The body of a robot claw carries two geared cranks, four links and a servo, and hangs on the horn of the wrist's roll servo. From a datum midway between the gear centres on its underside, x forward, the driving horn sits above with its 8 mm hub pointing down at (0, -13.5), the idler turns at (0, 13.5) and the links at (19, ±5), the last three on bushes with 4.53 mm spigots; the claw servo hangs below on standoffs with M3 threads at (±5, 0.1) and (±5, -48.1), and its 13 mm boss reaches the underside. The roll axis runs along x, 13 mm below the datum, and its 20 mm disc has an 8 mm hub and four M3 holes on a 14 mm circle, with its back face at x = -25 and only 4.5 mm free behind it; the hand's weight bends this joint with 0.1 N m, the gears must keep their centres, and 2,000 are made a year.

Most of the neighbours lie in one plane and the roll horn stands square to it, so this is a flat plate with one tab bent down. It is laser-cut 3 mm 5052-H32, clear anodised.

The tab goes behind the horn's disc and leaves 1.5 mm for thin screw heads. Its four holes are turned 45°, which keeps their edges about 3.5 mm from the bend.

Gear centres matter most. The laser cannot hold the bushes' 0.03 mm press, so all three 4.5 mm seats are reamed H7. The idler's seat and an 8.1 mm bore for the driving horn's hub are finished in one set-up, and the hub runs in that bore. The servo is thus placed by its horn and not by its loose ear holes. A 14 mm relief, 0.5 mm deep, clears the servo's boss.

A windowed arm, 17.5 mm wide, reaches out to the far pair of standoffs. The 0.1 N m at the 20 mm wide tab is only a few MPa.

The part in FreeCAD (millimetres):

```python
"""Claw plate. Its tail is bent down as the wrist tab, and is clamped behind the roll horn's disc."""

import FreeCAD as App
import Part
from FreeCAD import Vector
from math import cos, hypot, radians, sin

SHAFT_OFFSET = 10.5  # from the middle of the claw servo's case to its shaft
EAR_PITCH = 48.2
EAR_ROW = 10
BOSS_D = 13
HORN_CIRCLE = 14
HUB_D = 8
M3_HOLE = 3.2
SEAT = 15
PLATE, PLATE_BACK, PLATE_RISE, NECK_W = 3, 28, 16, 20
PLATE_BEND = PLATE  # inside radius at the wrist tab
TAB_TURN = 45  # of the wrist tab's holes, which keeps them off its bend
PLATE_SIDE, PLATE_FLAT, PLATE_NOSE, NOSE_W, PLATE_R, ARM_R = 19.5, 5, 24, 15, 3, 1.5
ARM_W, ARM_END, WINDOW_W, WINDOW_START, WINDOW_END = 17.5, 52.5, 9, 23.5, 43.5
HUB_HOLE = HUB_D + 0.2  # round the roll horn's hub
PILOT_D = HUB_D + 0.1  # bored: the claw horn's hub runs in it, which sets the gears' centre distance and places the servo
RELIEF_D, RELIEF_DEPTH = BOSS_D + 1, 0.5  # clears the claw servo's boss
SPARE_X, SPARE_Y, SIGHT_X, SIGHT_FRONT, SIGHT_BACK = 18, 5, 12, 6, 4  # the front hole lies just ahead of the gears' mesh
MODULE = 1.5
TEETH = 18
GEAR_Y = MODULE * TEETH / 2
LINK_X = 19
LINK_Y = 5
PIVOT_D = 4.5


def polar(r, angle):
    return r * cos(radians(angle)), r * sin(radians(angle))


def ring(x=0, y=0, turn=0):
    """The four holes of a horn pattern."""
    return [(x + dx, y + dy) for dx, dy in (polar(HORN_CIRCLE / 2, turn + 90 * k) for k in range(4))]


TAB_HOLES = [(side * EAR_PITCH / 2, SEAT + row * EAR_ROW / 2) for side in (1, -1) for row in (1, -1)]
EAR_HOLES = [(SHAFT_OFFSET + x, y - SEAT) for x, y in TAB_HOLES]
STANDOFF_HOLES = [(y, -GEAR_Y - x) for x, y in EAR_HOLES]
LINK_PIVOTS = [(LINK_X, -LINK_Y), (LINK_X, LINK_Y)]
PLATE_PIVOTS = [(0, GEAR_Y), *LINK_PIVOTS]
SPARE_HOLES = [(-SPARE_X, SPARE_Y), (-SPARE_X, -SPARE_Y)]


def pins(spots, d, height=PLATE):
    """Upright cylinders that cut holes at the given points."""
    return [Part.makeCylinder(d / 2, height, Vector(x, y, 0)) for x, y in spots]


def round_corners(solid, corners, radius):
    """Fillets the upright edges of the solid that lie at the given points."""
    edges = [e for e in solid.Edges
             if any(hypot(e.CenterOfMass.x - x, e.CenterOfMass.y - y) < 0.01 for x, y in corners)]
    return solid.makeFillet(radius, edges)


def bent_section(front, back, bottom, thickness, radius):
    """The section of a sheet with a square bend, from x = front to x = back and down to z = bottom; its flat lies on z = 0."""
    outer = radius + thickness
    centre = Vector(back + outer, 0, -radius)

    def at(r, angle):
        x, z = polar(r, angle)
        return centre + Vector(x, 0, z)

    points = [at(radius, 90), Vector(front, 0, 0), Vector(front, 0, thickness), at(outer, 90)]
    tail = [at(outer, 180), Vector(back, 0, bottom), Vector(back + thickness, 0, bottom), at(radius, 180)]
    edges = [Part.LineSegment(a, b).toShape() for a, b in zip(points, points[1:])]
    edges.append(Part.Arc(at(outer, 90), at(outer, 135), at(outer, 180)).toShape())
    edges += [Part.LineSegment(a, b).toShape() for a, b in zip(tail, tail[1:])]
    edges.append(Part.Arc(at(radius, 180), at(radius, 135), at(radius, 90)).toShape())
    return Part.Face(Part.Wire(edges))


def strap_end(length, width, eye, height, turn=0):
    """A round-ended strap along +x with a horn pattern at the origin."""
    r = width / 2
    sides = Part.makePolygon([Vector(0, -r, 0), Vector(length, -r, 0), Vector(length, r, 0), Vector(0, r, 0)])
    end = Part.Arc(Vector(0, r, 0), Vector(-r, 0, 0), Vector(0, -r, 0)).toShape()
    strap = Part.Face(Part.Wire(sides.Edges + [end])).extrude(Vector(0, 0, height))
    return strap.cut(pins([(0, 0)], eye, height) + pins(ring(turn=turn), M3_HOLE, height))


def plate_plan(back):
    """The claw plate from x = back forward, with the windowed arm that carries the servo."""
    neck = -PLATE_BACK + PLATE + PLATE_BEND
    taper = (PLATE_SIDE - NECK_W / 2) / (-neck - PLATE_FLAT)
    root = PLATE_SIDE - taper * (ARM_W / 2 - PLATE_FLAT)
    far = [(PLATE_NOSE, NOSE_W / 2), (PLATE_FLAT, PLATE_SIDE), (-PLATE_FLAT, PLATE_SIDE)]
    near = [(-ARM_W / 2, -ARM_END), (ARM_W / 2, -ARM_END)]
    outline = [*far, (neck, NECK_W / 2), (back, NECK_W / 2), (back, -NECK_W / 2), (neck, -NECK_W / 2), (-ARM_W / 2, -root), *near,
               (ARM_W / 2, -root), (PLATE_NOSE, -NOSE_W / 2)]
    wire = Part.makePolygon([Vector(x, y, 0) for x, y in outline + outline[:1]])
    plan = Part.Face(wire).extrude(Vector(0, 0, PLATE))
    plan = round_corners(plan, [*far, (PLATE_NOSE, -NOSE_W / 2)], PLATE_R)
    plan = round_corners(plan, [*near, (-ARM_W / 2, -root), (ARM_W / 2, -root)], ARM_R)
    window = Part.makeBox(WINDOW_W, WINDOW_END - WINDOW_START, PLATE, Vector(-WINDOW_W / 2, -WINDOW_END, 0))
    window = round_corners(window, [(x, y) for x in (-WINDOW_W / 2, WINDOW_W / 2) for y in (-WINDOW_START, -WINDOW_END)], 1)
    sights = pins([(SIGHT_X, 0)], SIGHT_FRONT) + pins([(-SIGHT_X, 0)], SIGHT_BACK)
    return plan.cut([window] + sights + pins(STANDOFF_HOLES, M3_HOLE))


axis, neck = PLATE - PLATE_RISE, -PLATE_BACK + PLATE + PLATE_BEND
section = bent_section(neck + 0.01, -PLATE_BACK, axis - NECK_W, PLATE, PLATE_BEND)
tab = section.translated(Vector(0, -NECK_W, 0)).extrude(Vector(0, 2 * NECK_W, 0))
strap = strap_end(PLATE_RISE + 1, NECK_W, HUB_HOLE, 2 * PLATE_BACK, turn=TAB_TURN)
strap.Placement = App.Placement(Vector(0, 0, axis), App.Rotation(Vector(0, 1, 0), -90))
tab = tab.common(strap)

plate = tab.fuse(plate_plan(neck - 0.01)).removeSplitter()
plate = plate.cut(pins(SPARE_HOLES, M3_HOLE) + pins(PLATE_PIVOTS, PIVOT_D) + pins([(0, -GEAR_Y)], PILOT_D))
plate = plate.cut(Part.makeCylinder(RELIEF_D / 2, RELIEF_DEPTH, Vector(0, -GEAR_Y, 0)))

result = plate
Part.show(result)
```
